At the top of a pump's stack of fixed blade rings, one last ring must hold two loose half-discs in place and pass on a spring's force.

Let zero be the face on which the half-discs lie. Their rim is 68.2 mm across and 0.5 mm thick, and their blades reach out to 64 mm diameter. The supporting ring below has a 68.35 mm spigot ending at zero, with a shoulder 1.2 mm lower. A wave spring, 69.5 mm outside and 66.5 mm inside, presses down from 1.8 mm above zero with 160 N. The housing bore is 70 mm, and the gas passage above is 66 mm.

The stack can end up 0.3 mm high or low, so this ring must slide. It sees bare high vacuum. We use 1,500 a year.

The half-discs have to be gripped at the rim and kept from spreading. A stepped ring does both. Its 68.4 mm skirt reaches 1 mm below the seat and centres on the spigot, stopping 0.2 mm above the shoulder. The spring force therefore goes through the half-discs and not round them.

The inside step lies 0.5 mm above the seat. From there the bore is 66 mm, level with the gas passage, and overlaps the disc rim by 1.1 mm. Spread over that band, 160 N is only 0.7 MPa.

The outside is 69.95 mm, so the ring slides in the housing as the spring takes up the stack's tolerance. At 2.8 mm high, with a 0.78 mm skirt, it is turned from 6061-T6 with its clamping faces parallel. Bare, vacuum-cleaned metal adds no coating to the high-vacuum side.

CAD program (build123d, mm):

```python
"""Top spacer, skirt down.

z = 0 is the skirt's lower end, 1 mm below the face on which the half-discs lie.
STACK_TOP, LOW_Z and the levels are heights above the pump's underside.
"""

from collections import namedtuple
from build123d import *

EDGE = 0.2  # broken edges
SLIP = 0.05
THROAT_D = 66
STACK_BORE = 70
STACK_TOP = 127.5
STACK_SPRING_H = 1.7  # a wave spring takes up the stator stack's tolerance, so that the housing seats on the base
Row = namedtuple("Row", "blades angle root height thick")
LOW_ROTOR = Row(30, 20, 23, 2, 0.5)
MID_ROTOR = Row(28, 30, 18, 3, 0.6)
LOW_STATOR, MID_STATOR = Row(32, 20, 22.5, 2, 0.5), Row(30, 30, 17.5, 3, 0.5)
BLADE_GAP, STAGES, LOW_Z = 1, 3, 82
NEST_D, NEST_H, NEST_LAP = 68.4, 1.2, 1
LOW_PITCH = LOW_STATOR.height + LOW_ROTOR.height + 2 * BLADE_GAP
MID_PITCH = MID_STATOR.height + MID_ROTOR.height + 2 * BLADE_GAP
*MID_LEVELS, TOP_LEVEL = [LOW_Z + STAGES * LOW_PITCH + i * MID_PITCH for i in range(STAGES + 1)]


def stepped(origin, *steps, bore=False):
    """Turned contour as (diameter, z above origin), from steps of (diameter, top[, chamfer])."""
    way, points, low = -1 if bore else 1, [], 0
    for i, (d, top, *given) in enumerate(steps):
        c, high = given[0] if given else EDGE, top - origin
        proud = [c > 0 and (not 0 <= j < len(steps) or way * (d - steps[j][0]) > 2 * c) for j in (i - 1, i + 1)]
        points += [(d - 2 * way * c, low), (d, low + c)] if proud[0] else [(d, low)]
        points += [(d, high - c), (d - 2 * way * c, high)] if proud[1] else [(d, high)]
        low = high
    return points


def section(outside, inside=None):
    """Half section between two contours, to revolve."""
    inside = inside or [(0, outside[0][1]), (0, outside[-1][1])]
    with BuildSketch(Plane.XZ) as half:
        Polygon(*[(d / 2, z) for d, z in outside + inside[::-1]], align=None)
    return half.sketch.face()


def turned(outside, inside=None):
    with BuildPart() as piece:
        revolve(section(outside, inside))
    return piece.part


def spacer_contours(pitch, nests=True):
    """The skirt traps a stator's rim and centres on the ring below."""
    top, d = pitch + NEST_LAP, STACK_BORE - SLIP
    outside = [(d, top - NEST_H, 0.1), (NEST_D - SLIP, top, 0.1)] if nests else [(d, top)]
    return stepped(0, *outside), stepped(0, (NEST_D, NEST_LAP + MID_STATOR.thick, 0.1), (THROAT_D, top, 0.1), bore=True)


TOP_SPACER = spacer_contours(STACK_TOP - STACK_SPRING_H - TOP_LEVEL, nests=False)

result = turned(*TOP_SPACER)
```
